Steering links hook onto a two-sided arm on top of a servo. The arm is carried by an aluminium hub that already has the shaft's spline. Heights are from the top of the hub's flange, which is 10.8 mm across.

- Hub above the flange: waist 7.6 mm across up to 0.8 mm, knurled collar 8.8 mm up to 2.1 mm, neck 7.2 mm up to 2.65 mm. The screw head sinks into the neck and must stay reachable.
- Link holes 1.5 mm across, a choice of three on each side, between 7 and 19 mm from the axis, the farthest at least 16 mm.
- Torque up to 2.1 N·m, taken through any one hole, in brief pulls.
- No play between arm and hub, and it must not lift off.
- Height at most 3.5 mm. Knocks, dust. 10,000 a year.

Moulding the arm directly round the hub removes any play, and glass-filled nylon takes knocks. The melt fills the waist under the collar, so the arm cannot lift, and the knurl carries the torque. Round the collar the shear is 2.1 N·m / (4.4 mm x 36 mm²) = 13 MPa.

The arm is 43 mm long, 10.8 mm wide like the flange, and 2.8 mm thick, with round ends, slight draft and a 0.3 mm top edge radius. Holes sit at 7.5, 12.9 and 18.3 mm on each side. A pull of 115 N at the outer hole bends the arm at the collar's edge to 29 MPa.

The inner hole is harder on its own edge: 280 N on 1.5 x 2.8 mm is 67 MPa, acceptable for brief pulls only. Beside the collar 1 mm of nylon is left on each side, and above it 0.7 mm.

CAD program (FreeCAD, mm):

```python
"""Horn."""

import math

import FreeCAD as App
import Part
from FreeCAD import Vector

DRAFT = 0.6
HORN_L = 43.0
HORN_W = 10.8
HORN_T = 2.8
HORN_EDGE_R = 0.3
LINK_HOLE_D, LINK_RADII = 1.5, (7.5, 12.9, 18.3)
HUB_NECK_D = 7.2
HUB_WAIST_D, HUB_WAIST_L, HUB_KNURL_D, HUB_KNURL_L = 7.6, 0.8, 8.8, 1.3


def edges_at(part, z):
    return [edge for edge in part.Edges if abs(edge.CenterOfMass.z - z) < 1e-4]


def turned(*outline):
    """A solid of revolution about z through (diameter, z) corners."""
    points = [Vector(d / 2, 0, z) for d, z in outline]
    profile = Part.Face(Part.makePolygon(points + points[:1]))
    return profile.revolve(Vector(0, 0, 0), Vector(0, 0, 1), 360)


def link_holes():
    return [
        Part.makeCylinder(LINK_HOLE_D / 2, HORN_T, Vector(side * radius, 0, 0))
        for side in (-1, 1)
        for radius in LINK_RADII
    ]


def hub_outline():
    """The hub above its flange, where z = 0: a waist that the nylon fills, a knurled collar, and the neck that shows."""
    z_neck = HUB_WAIST_L + HUB_KNURL_L
    return [(HUB_WAIST_D, 0), (HUB_WAIST_D, HUB_WAIST_L), (HUB_KNURL_D, HUB_WAIST_L), (HUB_KNURL_D, z_neck), (HUB_NECK_D, z_neck)]


def drafted_slot():
    """The horn's blank: a drafted bar between two drafted half-round ends."""
    r_bottom = HORN_W / 2
    r_top = r_bottom - HORN_T * math.tan(math.radians(DRAFT))
    x_end = HORN_L / 2 - r_bottom

    section = Part.makePolygon([
        Vector(-x_end, -r_bottom, 0),
        Vector(-x_end, r_bottom, 0),
        Vector(-x_end, r_top, HORN_T),
        Vector(-x_end, -r_top, HORN_T),
        Vector(-x_end, -r_bottom, 0),
    ])
    bar = Part.Face(section).extrude(Vector(2 * x_end, 0, 0))

    ends = []
    for side, angle in ((1, -90), (-1, 90)):
        end = Part.makeCone(r_bottom, r_top, HORN_T, Vector(0, 0, 0), Vector(0, 0, 1), 180)
        end.Placement = App.Placement(Vector(side * x_end, 0, 0), App.Rotation(Vector(0, 0, 1), angle))
        ends.append(end)
    return bar.multiFuse(ends).removeSplitter().Solids[0]


horn = drafted_slot()
horn = horn.makeFillet(HORN_EDGE_R, edges_at(horn, HORN_T))
horn = horn.cut(link_holes())
horn = horn.cut(turned((0, 0), *hub_outline(), (HUB_NECK_D, HORN_T), (0, HORN_T)))

result = horn
Part.show(result)
```
